- Holds loose M3 × 8 screws, at least 0.3 litre below its front edge, and leads them to two lifting blades. No screw may wedge or fall through.
- Datum: the blades' pivot axis, on the centre line.
- Blades: 8 mm thick, 25 mm each side of centre. When down they slope 30° to the rear, their upper edge 23 mm from a parallel line through the pivot. They swing up by 67°, their tips on a 110.4 mm radius. Their rear edges follow that arc below the tips and fill the floor's slots when the blades are up.
- Fixed tracks, also 8 mm thick, meet the blades in the same planes and leave through the front.
- Side supports: inner faces 152 mm apart, with 4.5 mm holes 25 mm behind and 33 mm above the axis, and 62 mm behind and 10 mm above.
- A strip brush hangs on the front: holes at the centre and 45 mm each side, 61.5 mm up.
- A guard with an opening lies 77 mm above the axis.
- 200 a year.

Screws must slide to the blades by themselves, so the floor slopes 30°, like the lowered blades, and lies 0.5 mm above their edges. It ends in a valley at the lowered tips. Below the front lip it holds about 0.51 litre.

The back wall leans 13° at the bottom and then stands upright up to the pivot's height, so it follows the tips' arc. The gap there is 1 to 1.7 mm, less than a 3 mm shank, and the wall closes the blades' slots while they rise.

Above that height the arc curves away. If the wall stayed upright, a shank would fit behind the blades from 21 mm above the pivot. As they fell they would draw it into a taper of about 11°, and steel on steel grips up to 17° at a friction of 0.15. So the wall leans back 30° over the first 20 mm above the pivot's height and only then stands upright, 11.5 mm further back, and the sides follow it. A taper of 30° or more lets screws slip out, and above it the gap is at least 14 mm, wider than a screw, which measures up to about 11 mm from its tip to the far side of its head.

The gates for blades and tracks are 9 mm wide, 0.5 mm each side of an 8 mm plate. They run through floor, rear bend and front wall, so the tracks can be lowered in from above.

304 sheet, 1.2 mm, stays smooth under sliding screws without paint that would chip. It is cut by laser and bent, and the sides rise from the floor. Clinch nuts take the screws of supports and brush, so nothing has to be held inside.

The part in build123d (millimetres):

```python
"""Hopper. The blades' pivot axis lies at y = 270, z = 105; y points to the rear."""

from dataclasses import dataclass, replace
from math import cos, hypot, radians, sin, tan
from build123d import *

RIGHT, LEFT, BACK, FRONT, UP, DOWN = (Vector(v) for v in ((1, 0, 0), (-1, 0, 0), (0, 1, 0), (0, -1, 0), (0, 0, 1), (0, 0, -1)))
SIDES = (-1, 1)
CUT = Mode.SUBTRACT
PITCH = {3: 0.5, 4: 0.7, 5: 0.8, 6: 1, 8: 1.25}
CLINCH_HOLE = {3: 4.2, 4: 5.4}
PAN = "ISO7045"


@dataclass(frozen=True)
class Screws:
    """Like screws or dowels that point along way; spots lie where the thread or the seat begins, grip below the heads."""

    kind: str
    m: int
    length: float
    grip: float
    way: Vector
    spots: list
    washer: float = 0

    def moved(self, place):
        return replace(self, way=turned(place, self.way), spots=[(place * Pos(p)).position for p in self.spots])

    def only(self, k):
        return replace(self, spots=[self.spots[k]])

    @property
    def heads(self):
        return [Vector(p) - self.way * self.grip for p in self.spots]

    @property
    def depth(self):
        """Full thread: one and a half pitches past the tips."""
        return round(self.length - self.washer - self.grip + 1.5 * PITCH[self.m] + 0.25, 1)


def turned(place, way):
    return (place * Pos(way)).position - place.position


def aim(at, way):
    return Location(Plane(at, z_dir=way))


def both(half, about=0):
    return about - half, about + half


def grid(xs, ys, zs):
    """Every point of the given coordinates; a single number stands for itself."""
    xs, ys, zs = (v if isinstance(v, (tuple, list, range)) else [v] for v in (xs, ys, zs))
    return [(x, y, z) for x in xs for y in ys for z in zs]


T, R = 1.2, 1.2  # sheet: thickness and inside bend radius
GUARD_Z = (182, 195.4)
PIVOT_Y = 270
PIVOT_Z = 105
BLADE_EDGE = 23
BLADE_L = 108
BLADE_DOWN = 30
BLADE_GAP = 1
BLADE_R = hypot(BLADE_L, BLADE_EDGE)
TRACK_X = 25
TRACK_T = 8
BLADE_AT = Pos(0, PIVOT_Y, PIVOT_Z) * Rot(-BLADE_DOWN, 0, 0)
HOPPER_X, HOPPER_TOP, FEEDER_CHEEK_T = 76, GUARD_Z[0], 8
FLOOR_V, WALL_R, WALL_LEAN = BLADE_EDGE + 0.5, BLADE_R + BLADE_GAP, 13  # up to the pivot's height the back wall follows the blades' tips and closes their slots
FLOOR_U = (-8, (WALL_R - FLOOR_V * sin(radians(BLADE_DOWN - WALL_LEAN))) / cos(radians(BLADE_DOWN - WALL_LEAN)))
HOPPER_FLOOR = BLADE_AT * Pos(0, 0, FLOOR_V)
HOPPER_LIP, HOPPER_VALLEY = ((HOPPER_FLOOR * Pos(0, u, 0)).position for u in FLOOR_U)
HOPPER_KNEE = Vector(0, PIVOT_Y + WALL_R, PIVOT_Z - WALL_R * tan(radians(WALL_LEAN / 2)))
BACK_RISE, BACK_LEAN = 20, 30  # from the pivot's height the wall leans back, so that falling blades can't wedge a screw against it
HOPPER_SHOULDER = Vector(0, HOPPER_KNEE.Y + BACK_RISE * tan(radians(BACK_LEAN)), PIVOT_Z + BACK_RISE)
BRUSH_Z = PIVOT_Z + 33.5  # the bristles clear a seated head by 1; the back of the brush closes the gates above them
HOPPER_SCREWS = [Screws(PAN, 4, 12, FEEDER_CHEEK_T, LEFT * s, [(s * HOPPER_X, 295, 138), (s * HOPPER_X, 332, 115)]) for s in SIDES]
BRUSH_SCREWS = Screws(PAN, 3, 8, 3, BACK, grid((-45, 0, 45), HOPPER_LIP.Y - T, BRUSH_Z + 28))


def block(xs, ys, zs, mode=Mode.ADD):
    with Locations((min(xs), min(ys), min(zs))):
        Box(max(xs) - min(xs), max(ys) - min(ys), max(zs) - min(zs), align=Align.MIN, mode=mode)


def rounds(d, spots, way, length, mode=Mode.ADD):
    with Locations(*[aim(p, way) for p in spots]):
        Cylinder(d / 2, length, align=(Align.CENTER, Align.CENTER, Align.MIN), mode=mode)


def holes(d, spots, way, depth):
    rounds(d, spots, way, depth, CUT)


def raise_up(sketch, axis, span, mode=Mode.ADD):
    """Extrudes a sketch along an axis; it is drawn in (y, z) for X, in (x, z) for Y and in (x, y) for Z."""
    plane = {"X": Plane.YZ.offset(min(span)), "Y": Plane.XZ.offset(-max(span)), "Z": Plane.XY.offset(min(span))}[axis]
    add(extrude(plane * sketch, max(span) - min(span), dir=plane.z_dir, mode=Mode.PRIVATE), mode=mode)


def outline(points):
    """A polygon; a third number rounds that corner."""
    with BuildSketch() as sketch:
        Polygon(*[p[:2] for p in points], align=None)
        for u, v, radius in (p for p in points if len(p) == 3 and p[2]):
            fillet(sketch.vertices().sort_by_distance((u, v, 0))[0], radius)
    return sketch.sketch


def prism(axis, points, span, mode=Mode.ADD):
    raise_up(outline(points), axis, span, mode)


def folded(axis, line, span, t=T):
    """Sheet that lies to the left of a line of corners, with a bend of one thickness' radius at each."""
    line = [Vector(p) for p in line]
    ways = [(b - a).normalized() for a, b in zip(line, line[1:])]
    near, far = [], []
    for corner, before, after in zip(line, [ways[0], *ways], [*ways, ways[-1]]):
        turn = before.cross(after).Z
        shifted = corner + UP.cross(before + after) * (t / (1 + before.dot(after)))
        radii = (0, 0) if abs(turn) < 1e-6 else (2 * t, t) if turn > 0 else (t, 2 * t)
        near.append((corner.X, corner.Y, radii[0]))
        far.append((shifted.X, shifted.Y, radii[1]))
    prism(axis, near + far[::-1], span)


def clinched(*patterns):
    for s in patterns:
        holes(CLINCH_HOLE[s.m], s.spots, s.way, T)


with BuildPart() as part:
    inner, lip, valley, knee, shoulder, (near, far) = HOPPER_X - T, HOPPER_LIP, HOPPER_VALLEY, HOPPER_KNEE, HOPPER_SHOULDER, FLOOR_U
    folded("X", [(shoulder.Y, HOPPER_TOP), (shoulder.Y, shoulder.Z), (knee.Y, PIVOT_Z), (knee.Y, knee.Z), (valley.Y, valley.Z), (lip.Y, lip.Z), (lip.Y, HOPPER_TOP)], both(inner - R))
    with Locations(HOPPER_FLOOR):
        folded("Y", [(inner, R + 1), (inner, 0), (-inner, 0), (-inner, R + 1)], (near + 3, far - 5))
    start, end = ((HOPPER_FLOOR * Pos(0, u, R)).position for u in (near - 2, far + 1))
    for s in SIDES:
        prism("X", [(start.Y, start.Z), (end.Y, end.Z), (knee.Y + T, knee.Z), (knee.Y + T, PIVOT_Z), (shoulder.Y + T, shoulder.Z),
                    (shoulder.Y + T, HOPPER_TOP), (start.Y, HOPPER_TOP)], (s * inner, s * HOPPER_X))
        gate = both(TRACK_T / 2 + 0.5, s * TRACK_X)
        block(gate, (lip.Y - 3, lip.Y + 5), (lip.Z - 10, HOPPER_TOP), CUT)
        with Locations(HOPPER_FLOOR):
            block(gate, (near, far - 0.5), (-T - 1, 1), CUT)
        with Locations(Pos(valley) * Rot(-WALL_LEAN, 0, 0)):
            block(gate, (-4, T + 1), (-4, R), CUT)  # the slot runs on through the bend
    clinched(*HOPPER_SCREWS, BRUSH_SCREWS)

result = part.part
```
